Insulating body of a U.2 (SFF-8639) board-edge plug. Datum: receptacle's stop face y = 0, rearward positive; board top z = 0.
- Tongue: 33.39 wide, 4.7 long, 1.23 thick over the contacts, middle at z = 1.55. Key 4.9 wide, 1.0 high, at x = -5.08.
- Receptacle fits between guides 37.2 apart; its posts, within x = ±17.9 to 20.3 and 2.4 high, pass the stop face by 2.
- Contacts, 0.2 thick, pushed in from behind: 22 above at 1.27 pitch, 6 on the key and 40 below at 0.8. Noses dip 0.23 inwards. Shoulders stop at y = 2.3 above, 1.5 below; lower feet start at y = 2.4.
- Board forks at (±23.6, 0.8): heads 2.6 x 0.8 at z = 1.6 to 2.4; prongs flex below z = 0.7.
- Board: 1.05 hole and slot at (±20.2, 3.1), 1.6 deep.
- 60 N either way; oven soldering; 20,000 a year.

The forks need a firm hold, so PPS-GF40 is moulded round their heads. It also stands the oven. The mould parts at the tongue's middle, with one slide from the front and one from behind.

The contacts' grooves run in from the rear. Near the tongue's tip each becomes a tunnel under a lip, which keeps the receptacle from lifting the contact's nose. The plastic lies 0.02 below the contact faces.

Pockets go 2.4 behind the stop face, so 2 mm posts don't bottom. The bar is cut back to y = 1.5 beneath the upper row, which leaves the lower tails free for soldering.

Only the end blocks stand on the board; the bar is lifted 0.1. The blocks are cored from below to avoid thick plastic, and one core frees the forks' prongs up to z = 0.9.

Two 1.0 pegs, 1.2 long, locate the plug. Alone they would carry 60 N at 38 MPa.

The part in CadQuery (millimetres):

```python
"""Plug housing."""

import math

import cadquery as cq

BLADE_T = 0.2
PLATE_T = 0.4
LEG_W = 1.2
LEG_L = 2.2
PEG_D = 1
PEG_L = 1.2
WALL, DRAFT, LEAD_IN, PLAY = 0.8, 0.6, 0.3, 0.1
BAR_D = 2.3
PLUG_H, TONGUE_Z, BAR_LIFT, UNDER_BAR_D = 4, 1.55, 0.1, 1.5  # the bar is cut back over the under row's tails
TONGUE_W, TONGUE_L, TONGUE_T = 33.39, 4.7, 1.23  # thickness over the blades
KEY_X, KEY_W, KEY_H = -5.08, 4.9, 1
GUIDE_IN, GUIDE_OUT, GUIDE_L = 18.6, 21.15, 4.9
BLOCK_IN, BLOCK_OUT, BLOCK_FRONT, BLOCK_REAR = 17.4, 22.15, -4.1, 4
FLANGE_OUT, FLANGE_FRONT, FLANGE_REAR = 25.15, -3.1, 2.9
POCKET_IN, POCKET_OUT, POCKET_H, POCKET_D = 17.9, 20.3, 2.4, 2.4  # for guide posts that stand 2 proud of the receptacle
WIDE_PITCH, FINE_PITCH, LONG_L, SHORT_L = 1.27, 0.8, 4.3, 3.8
UNDER_X = KEY_X + 6.5 * FINE_PITCH  # middle of the under row: SFF-8639 centres S8 to S14 on the key
WIDE, FINE = (0.84, 0.3), (0.4, 0.2)  # widths of paddle and nose
FLARE_L, PROUD = 0.5, 0.02
DIP, DIP_L = 0.23, 0.35  # a blade's nose dips and slides under a lip of the tongue
GROOVE_PLAY = 0.02
FORK_X, FORK_Y, FORK_L, FORK_H, FORK_GAP = 23.6, 0.8, 2.6, 2.4, 0.5
LOCK_W, LOCK_Z, SLIT_Z = 1.54, -1.75, 0.7  # a fork's barbs spring out under the board
CORINGS = [(22.7, -1.8, 3, 1, 2.9), (21.6, FORK_Y, 0.9, 2.4, 2.9),  # x, y, width, length and height, from below
           (FORK_X, FORK_Y, 1.4, 2.4, 0.9)]
PLUG_PEG = (20.2, 3.1)
TONGUE_TOP = TONGUE_Z + TONGUE_T / 2 - PROUD
TOP_BLADE_Z, UNDER_BLADE_Z = TONGUE_Z + (TONGUE_T - BLADE_T) / 2, TONGUE_Z - (TONGUE_T - BLADE_T) / 2


def pins(letter, first, last):
    return [f"{letter}{n}" for n in range(first, last + 1)]


def row(names, pitch, middle=0):
    return {name: middle + (i - (len(names) - 1) / 2) * pitch for i, name in enumerate(names) if name}


def both_sides(x, y):
    return [(-x, y), (x, y)]


def symmetric(half):
    """A closed outline from its right half."""
    return [*half, *[(-x, y) for x, y in reversed(half)]]


WIDE_PINS = row(pins("S", 1, 7) + [None] * 4 + pins("P", 1, 15), WIDE_PITCH)
KEY_PINS = row(pins("E", 1, 6), FINE_PITCH, KEY_X)
UNDER_PINS = row(pins("E", 7, 16) + pins("S", 8, 28) + pins("E", 17, 25), FINE_PITCH, UNDER_X)
GROUND_PINS = "S1 S4 S7 P5 P6 P12 E9 E12 E15 S8 S11 S14 S16 S19 S22 S25 S28 E19 E22".split()
FIRST_PINS = GROUND_PINS + "P3 P4 P7 P10 P13".split()  # long blades, which meet first
BLADES = {  # length, widths, face of the tongue, height, pins
    "Long blade": (LONG_L, WIDE, 1, TOP_BLADE_Z, WIDE_PINS),
    "Short blade": (SHORT_L, WIDE, 1, TOP_BLADE_Z, WIDE_PINS),
    "Key blade": (SHORT_L, FINE, 1, TOP_BLADE_Z + KEY_H, KEY_PINS),
    "Long under blade": (LONG_L, FINE, -1, UNDER_BLADE_Z, UNDER_PINS),
    "Short under blade": (SHORT_L, FINE, -1, UNDER_BLADE_Z, UNDER_PINS),
}
FORK_OUTLINE = symmetric([(FORK_GAP / 2, SLIT_Z), (FORK_GAP / 2, -LEG_L), (LEG_W / 2, -LEG_L), (LOCK_W / 2, LOCK_Z),
                          (LEG_W / 2, LOCK_Z + FLARE_L), (LEG_W / 2, SLIT_Z), (LOCK_W / 2, SLIT_Z), (LOCK_W / 2, FORK_H - WALL),
                          (FORK_L / 2, FORK_H - WALL), (FORK_L / 2, FORK_H)])
BAR_END = 20  # inside the end blocks
END_BLOCKS = [  # inner and outer x, front and rear; they overlap each other and the bar
    (GUIDE_IN, GUIDE_OUT, -GUIDE_L, 2),
    (19, BLOCK_OUT, BLOCK_FRONT, -1),
    (19.5, FLANGE_OUT, FLANGE_FRONT, FLANGE_REAR),
    (BLOCK_IN, BLOCK_OUT, 0.5, BLOCK_REAR),
]


def drafted(points, width, length, height, z=0):
    """Rectangles extruded upwards, narrowing as they go."""
    return (
        cq.Workplane("XY", origin=(0, 0, z))
        .pushPoints(points)
        .rect(width, length)
        .extrude(height, taper=DRAFT)
    )


def plug_half(height):
    """The bar and its end blocks, up from the parting."""
    half = drafted([(0, BAR_D / 2)], 2 * BAR_END, BAR_D, height, TONGUE_Z)
    for x_in, x_out, front, rear in END_BLOCKS:
        middles = both_sides((x_in + x_out) / 2, (front + rear) / 2)
        half = half.union(drafted(middles, x_out - x_in, rear - front, height, TONGUE_Z))
    return half


def make_fixing_fork():
    return cq.Workplane("YZ").polyline(FORK_OUTLINE).close().extrude(PLATE_T / 2, both=True)


def pegs(x, y):
    return (
        cq.Workplane("XY")
        .pushPoints(both_sides(x, y))
        .circle(PEG_D / 2)
        .extrude(-PEG_L)
        .faces("<Z")
        .edges()
        .chamfer(LEAD_IN / 2)
    )


def blade_pins(kind):
    length, *_, group = BLADES[kind]
    return {name: x for name, x in group.items() if (name in FIRST_PINS) == (length == LONG_L)}


def nose_channel(kind, start, end):
    """The lane in which a blade's nose travels, between two values of y."""
    _, widths, side, z, _ = BLADES[kind]
    lane = cq.Workplane("XY").box(widths[-1] + 2 * GROOVE_PLAY, end - start, BLADE_T + GROOVE_PLAY / 2)
    return lane.translate((0, (start + end) / 2, z - side * (DIP + GROOVE_PLAY / 4)))


def blade_groove(kind):
    """A blade is pushed in from the rear: through the bar, along its bed on the tongue, and under the lip."""
    length, widths, side, z, _ = BLADES[kind]
    paddle, nose = (width / 2 + GROOVE_PLAY for width in widths)
    dip = PLAY - length - GROOVE_PLAY
    bed = (
        cq.Workplane("XY", origin=(0, 0, z - side * BLADE_T / 2))
        .polyline(symmetric([(paddle, BAR_D), (paddle, dip + 2 * DIP_L), (nose, dip + DIP_L), (nose, -length)]))
        .close()
        .extrude(side * (BLADE_T + GROOVE_PLAY))
    )
    slot = (
        cq.Workplane("XY")
        .box(2 * nose, BAR_D + length, DIP)
        .translate((0, (BAR_D - length) / 2, z - side * DIP / 2))
    )
    return bed.union(slot).union(nose_channel(kind, -TONGUE_L, BAR_D))


def guide_pockets():
    """A channel in each guide, which goes on into the end block."""
    depth = POCKET_D + GUIDE_L
    widening = 2 * depth * math.tan(math.radians(DRAFT))
    x = (POCKET_IN + POCKET_OUT) / 2
    channels = (
        cq.Workplane("ZX", origin=(0, -GUIDE_L, 0))
        .pushPoints([(PLUG_H / 2, -x), (PLUG_H / 2, x)])
        .rect(POCKET_H + widening, POCKET_OUT - POCKET_IN + widening)
        .extrude(depth, taper=DRAFT)
    )
    mouth = (
        cq.Workplane("XY")
        .box(2 * (POCKET_OUT + LEAD_IN), 1 + LEAD_IN, POCKET_H + 2 * LEAD_IN)
        .faces(">Y")
        .edges()
        .chamfer(LEAD_IN)
        .translate((0, -GUIDE_L + (LEAD_IN - 1) / 2, PLUG_H / 2))
    )
    return channels.union(mouth)


def make_tongue():
    depth = TONGUE_L + BAR_D / 2
    return (
        cq.Workplane("XZ", origin=(0, -TONGUE_L, 0))
        .moveTo(0, TONGUE_Z)
        .rect(TONGUE_W, TONGUE_T - 2 * PROUD)
        .extrude(-depth)
        .moveTo(KEY_X, TONGUE_TOP + KEY_H / 2)
        .rect(KEY_W, KEY_H)
        .extrude(-depth)
        .faces("<Y")
        .edges()
        .chamfer(LEAD_IN)
    )


def plug_body():
    # each way from the parting
    housing = plug_half(PLUG_H - TONGUE_Z).union(plug_half(TONGUE_Z).mirror("XY", (0, 0, TONGUE_Z)))
    housing = housing.cut(guide_pockets())
    # only the end blocks stand on the board
    housing = housing.cut(cq.Workplane("XY").box(TONGUE_W, 4 * BAR_D, BAR_LIFT, centered=(True, True, False)))
    # the under row's tails stand free here
    housing = housing.cut(
        cq.Workplane("XY")
        .box(TONGUE_W, BAR_D, TOP_BLADE_Z - BLADE_T / 2, centered=(True, True, False))
        .translate((0, UNDER_BAR_D + BAR_D / 2, 0))
    )
    for x, y, width, length, height in CORINGS:
        housing = housing.cut(drafted(both_sides(x, y), width, length, height))
    housing = housing.union(pegs(*PLUG_PEG)).union(make_tongue())
    for kind in BLADES:
        groove = blade_groove(kind).val()
        grooves = (
            cq.Workplane("XY")
            .pushPoints([(x, 0) for x in blade_pins(kind).values()])
            .eachpoint(lambda loc: groove.moved(loc))
        )
        housing = housing.cut(grooves)
    return housing


result = plug_body()
for x, y in both_sides(FORK_X, FORK_Y):
    result = result.cut(make_fixing_fork().translate((x, y, 0)))
```
